Please design the straight link between the shoulder and elbow of a robot arm. Its ends butt against two shoulders that are 265 mm apart.

At each end it fits over a spigot 93.42 across and 11 long. Each spigot has ten radial M4 threads, 5.5 from its shoulder, at 30, 60, 90, 120 and 150° to both sides. At 0° a 4 mm pin stands out by 3, also 5.5 from the shoulder; both pins lie on the same side. The screws have countersunk heads. Wires pass through the middle, and the link should not stand out beyond the elbow's neck, 104 across.

The largest bending moment is 150 N m. A 5 kg load, 640 mm beyond the link's middle, may sink by at most 0.1 mm through bending of this part. It is wiped with alcohol. We build 200 a year.

Stiffness sizes this link. A drawn 6061-T6 tube, 100 across with a 3.5 wall, has a second moment of 1.24 million mm⁴. The 49 N load at 640 mm bends it by 31,400 × 265 / (69,000 × 1.24 million) = 0.0001 rad, which lowers the load by 0.06 mm.

Drawn tube needs only facing and boring at the ends. Each seat is bored to 93.5 and 12 deep, so the tube's end meets the shoulder before the spigot bottoms. The play on the spigot is 0.08.

Ten countersunk 4.5 holes at each end take the screws. At 150 N m the most loaded screw carries about 700 N. The seat's section gives 6.5 MPa, and below 10 with the countersinks taken out.

An open notch 4.04 wide at each end slides over the pin and sets the angle between the joints. The tube is anodised against wear and cleaning.

CAD program (CadQuery, mm):

```python
"""Upper tube."""

import math
import cadquery as cq

UPPER_ARM = 425
UPPER_TUBE = 100
UPPER_WALL = 3.5
UPPER_SEAT = 93.5
ELBOW_NECK = 82
ADAPTER_H = 18
RING_ANGLES = [side * a for side in (1, -1) for a in (30, 60, 90, 120, 150)]
FIT = 0.04
LEAD_IN = 0.5
NECK = 60
SPIGOT_L = 11
M = 4
UPPER_TUBE_L = UPPER_ARM - NECK - ADAPTER_H - ELBOW_NECK
CLEAR = {3: 3.4, 4: 4.5, 5: 5.5, 6: 6.6, 8: 9}
SUNK_HEAD = 2.24  # ISO 10642, times the thread


def polar(r, angle, z=0):
    return (r * math.cos(math.radians(angle)), r * math.sin(math.radians(angle)), z)


def notch_size():
    """Width, and depth to the centre of its round end."""
    return M + FIT, SPIGOT_L / 2 + 0.3


def tube_profile(d, wall, seat, length):
    deep, inner = SPIGOT_L + 1, d / 2 - wall
    return [
        (seat / 2, LEAD_IN),
        (seat / 2 + LEAD_IN, 0),
        (d / 2, 0),
        (d / 2, length),
        (seat / 2 + LEAD_IN, length),
        (seat / 2, length - LEAD_IN),
        (seat / 2, length - deep),
        (inner, length - deep - 1),
        (inner, deep + 1),
        (seat / 2, deep),
    ]


def link_tube(d, wall, seat, length):
    tube = (
        cq.Workplane("XZ")
        .polyline(tube_profile(d, wall, seat, length))
        .close()
        .revolve(360, (0, 0), (0, 1))
    )

    # countersunk screw holes, one at each end for every angle
    for angle in RING_ANGLES:
        plane = cq.Plane(origin=polar(d / 2, angle), xDir=(0, 0, 1), normal=polar(1, angle))
        tube = (
            tube.copyWorkplane(cq.Workplane(plane))
            .pushPoints([(SPIGOT_L / 2, 0), (length - SPIGOT_L / 2, 0)])
            .cskHole(CLEAR[M], SUNK_HEAD * M, 90, depth=4 + 0.3 * CLEAR[M] + 0.5)
        )

    # the alignment pin's notch at each mouth
    wide, deep = notch_size()
    notches = (
        cq.Workplane("YZ")
        .workplane(offset=d / 2)
        .pushPoints([(0, 0), (0, length)])
        .slot2D(2 * deep + wide, wide, 90)
        .extrude(6, both=True)
    )
    return tube.cut(notches)


result = link_tube(UPPER_TUBE, UPPER_WALL, UPPER_SEAT, UPPER_TUBE_L)
```
